The electrical box at the back of an outdoor mower is a folded tray, open at both sides, and this part closes one side and carries a cooling fan. Take the tray's lower front outside corner as datum. The tray is 155 mm deep, and its lower corners have a 4 mm outside radius. The lid must rest on this part: its underside is level at 180.5 mm height as far as 85 mm back, then slopes down at 45 degrees to the rear. The fan is 92 mm square, with holes for M4 screws on an 82.5 mm square and a hub 36 mm across, centred 80 mm back and 75 mm up. It sits against the inside of this part, and its blades start 5.5 mm behind its face. A rain hood covers it outside, and fingers must not reach the blades. 1,200 a year.

Everything this part does lies in one plane, so it stays a flat laser-cut blank of 2 mm DC01, welded to the tray's edges and powder coated with it. Its outline follows the tray's floor and corner radii below. The lid rests on the level part of the top edge, which then runs down at 45 degrees, 2 mm clear of the lid's slope.

The fan grille is cut straight into the sheet, which saves a separate guard. It has three ring slots, each 4 mm wide, with outer radii of 39, 31 and 23 mm, and two diagonal bars hold the rings together. The slots are this narrow to keep fingertips off the blades, which start 7.5 mm behind the sheet's outer face: ISO 13857 asks for 10 mm behind a slot of 6 mm, but only 2 mm behind one of 4 mm. The middle stays closed, since the fan's hub lies behind it and moves no air. About 1,900 mm² is open, roughly two fifths of the fan's own passage, so the air flow has to be tested with the hood on. Four 4.5 mm holes take the fan's screws.

The model, in build123d:

```python
"""Box end. The lid rests on its top edge.
The tray's lower front outside corner is at x = -309, z = 288; x points forward, z up."""

from build123d import *

SHEET = 2
LID_T = 1.5
M4_CLEAR = 4.5
BOX_X = (-464, -309)
BOX_Z = 288
LID_Z = 470
LID_REAR = -468
LID_CREASE = -395
LID_KNEE = LID_Z - (LID_CREASE - LID_REAR)
FAN_X = -389
FAN_Z = 363
FAN = 92
FAN_PITCH = 82.5
CUT = Mode.SUBTRACT


def side(y):
    """The plane for a side view at y; it extrudes toward -y."""
    return Plane.XZ.offset(-y)


def outline(*corners):
    """A closed outline through (x, y), or (x, y, radius) for a round corner."""
    with BuildSketch() as sketch:
        Polygon(*[c[:2] for c in corners], align=None)
        for x, y, *radius in corners:
            if radius:
                fillet(sketch.vertices().sort_by_distance((x, y, 0))[0], radius[0])
    return sketch.sketch


top, knee = LID_Z - LID_T, LID_KNEE - 1
with BuildPart() as end:
    with BuildSketch(side(0)):
        add(outline((BOX_X[1], BOX_Z, 2 * SHEET), (BOX_X[1], top), (BOX_X[0] + top - knee, top), (BOX_X[0], knee), (BOX_X[0], BOX_Z, 2 * SHEET)))
        with BuildSketch(mode=Mode.PRIVATE) as vent:
            for r in (39, 31, 23):  # slots 4 wide keep fingertips off the blades
                Circle(r)
                Circle(r - 4, mode=CUT)
            for angle in (45, 135):
                Rectangle(FAN, 6, rotation=angle, mode=CUT)
        with Locations((FAN_X, FAN_Z)):
            add(vent.sketch, mode=CUT)
            with GridLocations(FAN_PITCH, FAN_PITCH, 2, 2):
                Circle(M4_CLEAR / 2, mode=CUT)
    extrude(amount=SHEET / 2, both=True)

result = end.part
```
